On each side of an 80 kg indoor robot, a swinging plate 12 mm thick carries a drive wheel and a castor. This part is the plate's pivot on a fixed 20 mm shaft. The datum is the plate's inner face, on the pivot axis.

1. The plate has a 32 mm bore and four 5.5 mm holes on a 43 mm circle. Screws come from outboard.
2. Two flanged plain bushes run on the shaft. They are 23 mm outside, with 15 mm in the bore.
3. With the robot pushed to the point of tipping, the wheel pushes up with 330 N, 61 mm outboard, and the castor with 150 N, 36 mm inboard.
4. The plate swings 6.5° each way.
5. Keep within 45 mm of the axis, 60 mm inboard and the plate's outer face.
6. Forty a year.

The wheel's load tries to tip the plate on its shaft, and bushes in 12 mm of plate would have almost no spread to resist that. I make the boss 50 mm long, 38 mm of it inboard, with a bush in each end.

About the boss's middle the tipping moment is 330 × 74 − 150 × 23 = 21 N m. The bush centres are 35 mm apart, so each takes 600 N, plus 240 N of plain weight. On 20 × 15 mm that is 2.8 MPa, which suits a plastic bush.

It is turned from 6061-T6 bar. The 32 mm pilot and the 23 mm bore are cut in one chucking, so the plate swings true to the shaft. A flange of 54 mm lies on the plate's inner face. Its 9 mm thickness takes the M5 threads directly, so no nuts are needed inboard.

The model, in FreeCAD:

```python
"""Rocker boss."""

import math

import FreeCAD as App
import Part
from FreeCAD import Vector

FAR = 1000
LEAD = 0.4  # lead-in chamfer of turned edges
SLIP = 0.02


def circle_of(pcd, count, start=0):
    """Places evenly spaced on a bolt circle."""
    return [(pcd / 2 * math.cos(a), pcd / 2 * math.sin(a)) for a in (math.radians(start + 360 * k / count) for k in range(count))]


PIVOT_PCD = 43
PIVOT_FLANGE_D = 54
ROCKER_T = 12
BOSS_D, BOSS_L, BUSH = 32, 50, (23, 16.5, 30, 1.5)  # bush: outside, length, flange, its thickness

start = ROCKER_T - BOSS_L
boss_r = BOSS_D / 2
flange_r = PIVOT_FLANGE_D / 2
slip_r = (BOSS_D - SLIP) / 2
bore_r = BUSH[0] / 2

# Half section as (radius, z)
points = [
    (bore_r + LEAD, start),
    (boss_r - LEAD, start),
    (boss_r, start + LEAD),
    (boss_r, -9),
    (flange_r - LEAD, -9),
    (flange_r, -9 + LEAD),
    (flange_r, -LEAD),
    (flange_r - LEAD, 0),
    (slip_r, 0),
    (slip_r, ROCKER_T - LEAD),
    (slip_r - LEAD, ROCKER_T),
    (bore_r + LEAD, ROCKER_T),
    (bore_r, ROCKER_T - LEAD),
    (bore_r, start + LEAD),
]
section = Part.Face(Part.makePolygon([Vector(r, 0, z) for r, z in points + points[:1]]))
part = section.revolve(Vector(0, 0, 0), Vector(0, 0, 1), 360)

holes = [Part.makeCylinder(5 / 2, FAR, Vector(x, y, 0), Vector(0, 0, -1)) for x, y in circle_of(PIVOT_PCD, 4, 45)]
part = part.cut(holes)

result = part
Part.show(result)
```
